A six-wheeled desert rover has members running across under its body. Each holds one end of a wheel arm's hinge pin on either side. Measure from the middle of the member and from the floor's upper face, on which it stands.

- Side walls: inner faces 349 mm either way.
- Hinge sleeves: 18 mm outside, 20 mm long, axis fore and aft, 334 mm either way and 15 mm up. They must line up with those in the next member, 100 mm away.
- Aluminium side rails rest on top, from 329 to 349 mm either way.
- Floor screws, ST3.5, come from below at 90 and 270 mm either way.
- Tray screws, ST3.5, come from above at 0, 140 and 300 mm either way.
- Loads: 900 N at a sleeve; up to 120 N from the battery and the mast at 90 mm either way.
- Four a year.

The hinge sleeve sets the section. Its 18.1 mm hole would leave 1 mm above and below in a 20 mm tube; a tube 30 mm high keeps 6 mm, and 6 mm to the end as well. The width is 20 mm, the sleeve's length, so the sleeve is held in both walls. Even if one took the whole load, it would see 900 / (18 × 1.5) = 33 MPa.

Bending is small: 120 N × 249 mm = 30 N·m, and the 30 × 20 × 1.5 mm section has 1141 mm³, so 26 MPa. The 1.5 mm wall is there for welding and for the screws to bite.

I saw 6063-T6 tube square to 698 mm and weld it to the rails. Welding pulls the frame, so the sleeve holes are drilled afterwards, in a jig, in line with the next tube. The same jig places nine 2.7 mm pilot holes, each through one wall only.

The part in CadQuery (millimetres):

```python
"""Cross tube, lying along y; z = 0 is its mid-height, 15 above the floor's upper face."""

import cadquery as cq

HALF_WIDTH = 350
WALL_T = 1
TUBE = 20
TUBE_WALL = 1.5
CROSS_H = 30
FRAME_Y = HALF_WIDTH - WALL_T
PILOT = 2.7
FLOOR_SCREW_Y, TRAY_SCREW_Y = (-270, -90, 90, 270), (-300, -140, 0, 140, 300)
PIVOT_Y = 334
PIVOT_SLEEVE = 18


def pilots(ys, z, depth):
    """The pilot holes of sheet metal screws in one wall of a tube."""
    return (
        cq.Workplane("XY", origin=(0, 0, z))
        .pushPoints([(0, y) for y in ys])
        .circle(PILOT / 2)
        .extrude(depth)
    )


tube = (
    cq.Workplane("XZ")
    .rect(TUBE, CROSS_H)
    .rect(TUBE - 2 * TUBE_WALL, CROSS_H - 2 * TUBE_WALL)
    .extrude(FRAME_Y, both=True)
)

pivot_holes = (
    cq.Workplane("YZ")
    .pushPoints([(side * PIVOT_Y, 0) for side in (-1, 1)])
    .circle((PIVOT_SLEEVE + 0.1) / 2)
    .extrude(TUBE / 2 + 1, both=True)
)

result = (
    tube.cut(pivot_holes)
    .cut(pilots(FLOOR_SCREW_Y, -CROSS_H / 2, TUBE_WALL + 1))
    .cut(pilots(TRAY_SCREW_Y, CROSS_H / 2, -(TUBE_WALL + 1)))
)
```
